- Job: tightens one tie rod of an air cylinder, and gives the customer's mounting screw its thread.
- Datum: the cover's mounting face, depth inward.
- Cover: a 10 mm bore down to a flat seat at 23.5 mm, with a 6.4 mm hole beyond. The seat is die-cast aluminium.
- Tie rod: M6 x 1, coming from inside up to 16.5 mm depth.
- Mounting screw: M6 x 1, coming from outside down to 16 mm depth.
- Nothing may stand above the mounting face.
- Tightened from outside to 5.1 N m, which gives 4.25 kN.
- Indoor air; 160,000 a year.

Two threaded parts meet in this nut from opposite ends, so it is a sleeve with one continuous M6 thread for both. At 22 mm long it ends 1.5 mm below the mounting face.

There is no room for a spanner in a 10 mm bore, so the drive is a hexagon socket, 4 mm deep, in the outer end. It is 6.1 mm across flats, for a 6 mm key, and an M6 screw passes through it to reach the thread. A countersunk mouth leads the screw in.

The outside is 9.6 mm, nearly all that the bore allows, because the aluminium seat needs area. Between the 9.2 mm edge and the 6.4 mm hole lie 34.3 mm², which bear 124 MPa.

At 160,000 a year the sleeve and socket are cold-formed from C10C in three blows, then pierced, tapped and nickel plated.

CAD program (FreeCAD, mm):

```python
"""Tie-rod nut; z runs inward from its outer end, which lies 1.5 mm below the cover's mounting face."""

import math

import FreeCAD as App
import Part
from FreeCAD import Vector

LEAD = 0.5  # chamfer round the outer end
TIE_M = 6
SLEEVE_D = 9.6
SLEEVE_KEY = 6.1
SLEEVE_KEY_DEPTH = 4
SLEEVE_MOUTH_D = 7.2
SLEEVE_L, SLEEVE_SEAT_EDGE = 22, 0.2


def level(edges, z):
    """Those that lie flat at height z."""
    return [e for e in edges if abs(e.CenterOfMass.z - z) < 0.01 and e.BoundBox.ZLength < 0.01]


nut = Part.makeCylinder(SLEEVE_D / 2, SLEEVE_L)
nut = nut.makeChamfer(LEAD, level(nut.Edges, 0))
nut = nut.makeChamfer(SLEEVE_SEAT_EDGE, level(nut.Edges, SLEEVE_L))

key_r = SLEEVE_KEY / 2 / math.cos(math.radians(30))
corners = [
    Vector(key_r * math.cos(math.radians(60 * i)), key_r * math.sin(math.radians(60 * i)), 0)
    for i in range(6)
]
key = Part.Face(Part.makePolygon(corners + [corners[0]])).extrude(Vector(0, 0, SLEEVE_KEY_DEPTH))
nut = nut.cut(key)

nut = nut.cut(Part.makeCylinder(TIE_M / 2, SLEEVE_L))
sink_r = TIE_M / 2 + SLEEVE_SEAT_EDGE
nut = nut.cut(Part.makeCone(0, sink_r, sink_r, Vector(0, 0, SLEEVE_L - sink_r)))
nut = nut.cut(Part.makeCone(SLEEVE_MOUTH_D / 2, 0, SLEEVE_MOUTH_D / 2))

result = nut.removeSplitter()
Part.show(result)
```
